Under the bow of an underwater vehicle, a camera's tilt drive hangs from its pan drive, and this part joins the two. The pan drive's output faces down, with two M8 threads 20 mm either side of its upright axis; the tilt drive has a 116 mm square flange with four 9 mm holes on a 92 mm square, and its axis is level, with the output 136 mm from the flange's seat and to end 50 mm short of the pan axis. The camera and its mount weigh about 4.4 kg and sweep up to 127 mm above the tilt axis, each drive can stall at 44 N·m, the tilt drive weighs 3.6 kg, and one is needed a year for use in seawater.

Two faces at a right angle suggest one folded strip: no weld, and only a laser and a press brake for a single piece. The 50 and 136 mm put the upright leg's inner face 186 mm from the pan axis. I set the tilt axis 150 mm below the pan output, so the camera passes 15 mm under the strip, or 7 mm under its screw heads.

The tilt drive's flange asks for a strip 120 mm wide. Loads are small: 44 N·m twists the level leg with 3 × 44 000 / (120 × 8²) = 17 MPa. The threads settle the thickness, since 8 mm gives the four tapped M8 holes one diameter of grip, and no nuts are needed behind the plate.

5052 folds well at that thickness, here round a 12 mm inner radius, and resists seawater. Paint keeps it dark near the lens.

CAD program (build123d, mm):

```python
"""Pan bracket, drawn upside down: the origin is where the pan axis meets the output's face, z runs down from there and x toward the upright leg."""

import math
from build123d import *

def corners(x, y):
    return [(x, y), (-x, y), (-x, -y), (x, -y)]


CLEAR = {4: 4.5, 5: 5.5, 6: 6.6, 8: 9, 10: 11, 12: 13.5, 16: 17.5, 20: 22}  # ISO 273 clearance holes
TILT_DROP = 150
TILT_SIDE = 186
ACTUATOR_SCREWS, OUTPUT_SCREWS = corners(46, 46), [(0, -20), (0, 20)]
PAN_BRACKET_T = 8
DOWN = (Align.CENTER, Align.CENTER, Align.MAX)


def top(z):
    return Plane.XY.offset(z)


def drill(d, depth, points=((0, 0),), face=Plane.XY):
    with Locations(face), Locations(*points):
        Cylinder(d / 2, depth, align=DOWN, mode=Mode.SUBTRACT)


def folds(path, thick):
    """For each corner (x, z, inner radius) of a bent strip's middle line: where the bend starts and ends, its centre, its angle and radius."""
    out = []
    for a, (x, z, radius), b in zip(path, path[1:-1], path[2:]):
        corner = Vector(x, z)
        before, after = (corner - Vector(*a[:2])).normalized(), (Vector(*b[:2]) - corner).normalized()
        angle = math.degrees(math.atan2(before.cross(after).Z, before.dot(after)))
        back = (radius + thick / 2) * math.tan(math.radians(abs(angle) / 2))
        start = corner - before * back
        out.append((start, corner + after * back, start + Vector(-before.Y, before.X) * math.copysign(radius + thick / 2, angle), angle, radius))
    return out


def bent(path, thick, width):
    """A strip that is bent about y."""
    bends = folds(path, thick)
    ends = [Vector(*path[0]), *(p for b in bends for p in b[:2]), Vector(*path[-1])]
    with BuildSketch(Plane.XZ) as strip:
        with BuildLine() as middle:
            for a, b in zip(ends[::2], ends[1::2]):
                if (b - a).length > 0.01:
                    Line(a, b)
            for start, end, _, angle, radius in bends:
                RadiusArc(start, end, -math.copysign(radius + thick / 2, angle))
        trace(middle.line, thick)
    extrude(strip.sketch, width / 2, both=True)


PAN_PATH = [(-40, PAN_BRACKET_T / 2), (TILT_SIDE + PAN_BRACKET_T / 2, PAN_BRACKET_T / 2, 12), (TILT_SIDE + PAN_BRACKET_T / 2, TILT_DROP + 62)]
TILT_FACE = Plane((TILT_SIDE, 0, TILT_DROP), x_dir=(0, 0, 1), z_dir=(-1, 0, 0))

with BuildPart() as bracket:
    bent(PAN_PATH, PAN_BRACKET_T, 120)
    drill(CLEAR[8], PAN_BRACKET_T, OUTPUT_SCREWS, top(PAN_BRACKET_T))
    drill(8, PAN_BRACKET_T, ACTUATOR_SCREWS, TILT_FACE)

result = bracket.part
```
